Under the hollow foot of a robot arm, this piece keeps dust and splashes (IP54) away from the wiring, and must itself stay clear of the bench. The foot has a recess 4 mm deep, measured from the bench face: two crossed bars 59 mm wide and 120 mm from end to end, joined by a 99 mm disc, with 5 mm corners; in its floor are four M2.5 threads, 5 mm deep, on a 92 mm circle midway between the bars. A 1 mm rubber gasket of the same outline lies on that floor, which round the bars' ends is a rim only 3.6 mm wide, and should be squeezed to 0.8 mm; 600 covers are needed a year.

Height decides this piece. Of the 4 mm recess, the squeezed gasket takes 0.8. A sheet 1.5 mm thick leaves 1.7 mm, and an M2.5 button head, 1.4 mm high, then clears the bench by 0.3 mm. With 2 mm sheet the head would touch.

I laser cut it from 5052-H32 aluminium, which resists splashes without paint and needs no tool at 600 a year. The outline follows the recess with 0.3 mm of play all round, so it drops in without fitting. Four 2.9 mm holes take the screws. M2.5 x 6 screws reach 3.7 mm into the threads, short of their 5 mm depth, so they clamp before they bottom.

The bars' ends, which stand about 23 mm beyond the screws, call for a soft gasket. Solid rubber squeezed by a fifth presses with at least 0.5 N/mm², so some 90 N on the 55 x 3.3 mm of rim that it covers at each end. Even held stiffly at the screws, the sheet would bend by 0.32 mm under that load, so sheet and rubber would settle with only 0.2 x 0.2 / (0.2 + 0.32) = 0.08 mm of squeeze left, not 0.2 mm. So I've asked the gasket's designer for soft closed-cell EPDM foam, also 1 mm thick: at about 0.03 N/mm² it presses with only 5 N, and the sheet gives by well under 0.1 mm. Foam won't stop the screws, so each is turned only 160° after its head touches the sheet, which is 0.2 mm at a pitch of 0.45 mm, and has a locking patch on its thread to stay there.

The model, in FreeCAD, is of the cover alone:

```python
"""Base cover. z = 0 is its underside, 1.7 mm above the bench."""

import FreeCAD as App
import Part
from FreeCAD import Vector

CLEAR = {2: 2.4, 2.5: 2.9, 3: 3.4, 6: 6.6}
FOOT_D = 128
COVER_D = 120
COVER_W = 59
COVER_MIDDLE = 99
COVER_ROUND = 5
COVER_T = 1.5
COVER_PLAY = 0.3
COVER_CIRCLE = 92
COVER_M = 2.5

Z_AXIS = Vector(0, 0, 1)


def cover_outline(thick, play=0):
    """Two crossed bars joined by a disc, with rounded corners."""
    width = COVER_W - 2 * play
    bar_x = Part.makeBox(FOOT_D, width, thick, Vector(-FOOT_D / 2, -width / 2, 0))
    bar_y = Part.makeBox(width, FOOT_D, thick, Vector(-width / 2, -FOOT_D / 2, 0))
    # the seam of the outer cylinder lies between the bars
    outer = Part.makeCylinder(COVER_D / 2 - play, thick).rotated(Vector(), Z_AXIS, 45)
    middle = Part.makeCylinder(COVER_MIDDLE / 2 - play, thick)
    outline = bar_x.fuse(bar_y).common(outer).fuse(middle).removeSplitter()
    corners = [e for e in outline.Edges if e.BoundBox.ZLength > thick / 2]
    return outline.makeFillet(COVER_ROUND, corners)


thick = COVER_T

hole = Part.makeCylinder(CLEAR[COVER_M] / 2, thick + 2, Vector(COVER_CIRCLE / 2, 0, -1))
holes = [hole.rotated(Vector(), Z_AXIS, angle) for angle in (45, 135, 225, 315)]

cover = cover_outline(thick, COVER_PLAY).cut(holes)

result = cover
Part.show(result)
```
